The engine guard of a mower has two upright side rails. This piece ties their front legs together, so that a push on one is shared by the other.

- The legs are 25 mm steel tube with 2 mm walls, their axes 480 apart and parallel.
- It meets both legs square, axis to axis, and is welded all round at both ends.
- A hand may push one rail sideways with 300 N, 300 above the lower ends of the legs.
- The welded guard is powder coated and lives outdoors.
- 400 a year, fitted in a welding jig; no grinding to fit.

Welding all round to a round leg wants an end that follows the leg, so this is a tube with coped ends. I take the rails' own stock, S235 25 × 2, which saves a second size on the rack and matches the walls at the weld.

The tube is sawn to 468. Each end is then milled with a cope of radius 12.75 about the leg's axis, which leaves 0.25 to the leg for the jig. Sawing short of the full saddle leaves blunt ears instead of thin points that would burn away.

Sideways load is no problem along the tube: 300 N on 144 mm² is 2 MPa. Bending counts for far more, as the hand pushes above the tube and the welded ends are stiff. Even if the rails' feet resist none of the tilt, an end of the tube takes at most 300 N × 300 mm = 90 N m. On a section modulus of 770 mm³ that is 117 MPa, half of the 235 MPa at which S235 yields, so the tube holds.

Once both ends are welded the tube is closed, so a 4 mm hole in the underside lets the hot air out.

The part in CadQuery (millimetres):

```python
"""Cross tube. Coped to the rails' legs at both ends."""

import cadquery as cq

SIDES = (1, -1)  # left, right
TUBE_D = 25
TUBE_WALL = 2
RAIL_X = 240
COPE_R = 12.75
COPE_EAR = 6
VENT_D = 4

tube = (
    cq.Workplane("YZ")
    .circle(TUBE_D / 2)
    .circle(TUBE_D / 2 - TUBE_WALL)
    .extrude(RAIL_X - COPE_EAR, both=True)
)
copes = (
    cq.Workplane("XY")
    .pushPoints([(side * RAIL_X, 0) for side in SIDES])
    .circle(COPE_R)
    .extrude(TUBE_D, both=True)
)
vent = cq.Workplane("XY").circle(VENT_D / 2).extrude(-TUBE_D)  # lets the air out in welding

result = tube.cut(copes).cut(vent)
```
